- Seals a motor's power cable where it enters, under a hard plastic cap.
- Datum: the motor's flat z = 0, the middle of the wire slot; y rearward.
- Flat: two metal parts meet along y = -2.9. The slot is 10.6 × 3.6 and cut 5.5 deep, but its middle opens into the motor's round bore at 3.8, where a film laps over the metal at its front and ends; its rear wall runs on bare to about 4.8. Its edges must not cut the wires.
- Cap: outline x ±14.5, y -15 to 5.5, walls 1.6 thick, held 1.2 mm above the flat. Hard feet at both rear corners, from x = ±9.3 outward and y = -2.2 back. Its screws are at y = 0, so its front bends up by about 0.15 mm.
- Cable: 8 mm, leaving toward -y with its axis at z = 5.8, through an arch of R5.6 in the cap. A rib inside starts 4.8 mm from the front.
- Four wires of 1.7 mm turn down into the slot.
- IP65, oil mist, about 100 °C; 10,000 a year.

Three leaks have to be closed at once: round the cable, under the cap and at the joint line. One moulded piece in nitrile, 50 Shore A, closes the first two and stands oil. It also covers the joint line, but needs a bed of sealant there.

The foot is 0.9 mm thick, less than the cap's gap, so the cap does not press on all of it. Only a narrow bead on top is squeezed, from 1.6 to 1.2 mm, or 25%. This keeps the force on the cap low. The bead rises by 0.6° toward the front, 0.16 mm over 15 mm, and follows the cap as it bends. The corners are cut away for the hard feet.

Round the cable a band 2.4 mm long has R6.1 in the cap's R5.6. The cap's 1.6 mm wall squeezes 2.1 mm of rubber there by 24% at the sides. On top the cap's bend takes 0.15 of the 0.5 mm, and the cable can sink into the 1.8 mm of rubber under it. That leaves 0.35 of 3.9 mm, or 9%, above and below the cable. This is the seal's weak spot, and a water jet test has to show that it holds. The bush is 4.7 mm long and ends just before the rib; a 3 mm nose supports the cable outside.

A neck lines the slot 3.8 mm deep with 0.8 mm walls. At the rear about 1 mm of metal stays bare below it, but the neck's wall holds the wires 0.8 mm clear of that. The opening of 9 × 2 mm takes the four wires side by side.

The part in OpenSCAD (millimetres):

```openscad
// Power grommet.

$fn = 96;
eps = 0.01;

CORE_SLOPE = tan(3);  // the arch's sides flare by this toward the foot
SLOT_L = 10.6;
SLOT_W = 3.6;
FOOT_T = 0.9;  // the grommet's foot
FOOT_GAP = 1.2;  // the cap's height over the motor
// only this bead on the foot is squeezed, so that the cap bears little
BEAD_FROM = 0.35;
BEAD_W = 0.9;
BEAD_H = 0.7;
BEAD_TAPER = 18;
BEAD_TILT = 0.6;  // it rises from the screws toward the front, by as much as the cap bends
CAP_R = 1.2;
// the screws clamp the cap on two heels, which set the squeeze
HEEL_FROM = 2.2;
HEEL_PLAY = 0.3;
GROMMET_LEN = 4.7;
GROMMET_BAND = 2.4;
GROMMET_SQUEEZE = 0.5;
// the grommet lines the slot
NECK_LEN = 3.8;
NECK_WALL = 0.8;
NOSE_WALL = 1.2;

// the power cap
cap_side = 14.5;
cap_front = -15;
cap_rear = 5.5;
cap_cable = 8;
cap_axis = 4.6;
cap_arch = 5.6;
cap_nose = 3;
cap_screw = [11.5, 0];

crest = FOOT_T + BEAD_H;

function arc(centre, radius, from, to) =
    let (steps = ceil($fn * abs(to - from) / 360))
    radius <= 0 ? [centre] :
    [for (i = [0:steps])
        let (angle = from + (to - from) * i / steps)
        centre + radius * [cos(angle), sin(angle)]];

// The foot's outline, clear of both heels and moved inward by inset; corner rounds its front corners.
function foot(inset = 0, corner = CAP_R) =
    let (
        start = HEEL_FROM + HEEL_PLAY,
        heel = cap_screw - [start, start],
        heel_r = 1 + HEEL_PLAY,
        right = concat(
            arc([cap_side - inset - corner, cap_front + inset + corner], corner, -90, 0),
            [[cap_side - inset, heel.y - inset]],
            arc(heel + [heel_r, heel_r], heel_r + inset, 270, 180),
            [[heel.x - inset, cap_rear - inset]]
        )
    )
    concat(right, [for (i = [len(right) - 1:-1:0]) [-right[i].x, right[i].y]]);

// The foot's outline, inset at z = FOOT_T, raised from z = start to end and narrowing on the way by that angle.
module drafted(inset, start, end, angle) {
    function ring(z) =
        let (at = inset + (z - FOOT_T) * tan(angle))
        [for (p = foot(at, inset < CAP_R ? CAP_R - at : 0)) [p.x, p.y, z]];
    low = ring(start);
    high = ring(end);
    n = len(low);
    polyhedron(
        points = concat(low, high),
        faces = concat(
            [[for (i = [0:n - 1]) i]],
            [[for (i = [2 * n - 1:-1:n]) i]],
            [for (i = [0:n - 1]) [i, n + i, n + (i + 1) % n]],
            [for (i = [0:n - 1]) [i, n + (i + 1) % n, (i + 1) % n]]
        )
    );
}

module bead() {
    difference() {
        drafted(BEAD_FROM, FOOT_T - eps, crest + 0.3, BEAD_TAPER);
        drafted(BEAD_FROM + BEAD_W, FOOT_T - 2 * eps, crest + 0.3 + eps, -BEAD_TAPER);
        translate([0, cap_screw.y, crest])
            rotate([-BEAD_TILT, 0, 0])
                translate([-50, -50, 0])
                    cube(100);
    }
}

// The middle of the side that the cable leaves by; z points out.
module exit_plane(height = 0) {
    translate([0, cap_front, height])
        rotate([90, 0, 0])
            children();
}

// Round the cable's axis, and down to so far below the cap's foot.
module arch(radius, below = 0) {
    flare = radius + (cap_axis + below) * CORE_SLOPE;
    polygon(concat(
        [[-flare, -below], [flare, -below]],
        arc([0, cap_axis], radius, 0, 180)
    ));
}

module slot(length, width) {
    hull()
        for (side = [-1, 1])
            translate([side * (length - width) / 2, 0])
                circle(d = width);
}

difference() {
    union() {
        linear_extrude(FOOT_T)
            polygon(foot());
        bead();

        for (size = [[cap_arch + GROMMET_SQUEEZE, GROMMET_BAND], [cap_arch - 0.1, GROMMET_LEN]])
            exit_plane(FOOT_GAP)
                translate([0, 0, -size[1]])
                    linear_extrude(size[1])
                        arch(size[0], FOOT_GAP - FOOT_T + eps);

        translate([0, 0, -NECK_LEN])
            linear_extrude(NECK_LEN + eps)
                slot(SLOT_L, SLOT_W);

        exit_plane(FOOT_GAP + cap_axis)
            translate([0, 0, -eps])
                cylinder(r1 = cap_cable / 2 + NOSE_WALL, r2 = cap_cable / 2 + NOSE_WALL - 0.3, h = cap_nose + eps);
    }

    translate([0, 0, -NECK_LEN - eps])
        linear_extrude(NECK_LEN + FOOT_T + 2 * eps)
            slot(SLOT_L - 2 * NECK_WALL, SLOT_W - 2 * NECK_WALL);

    exit_plane(FOOT_GAP + cap_axis)
        translate([0, 0, -GROMMET_LEN - 0.1])
            cylinder(d = cap_cable, h = GROMMET_LEN + 0.1 + cap_nose + eps);
}
```
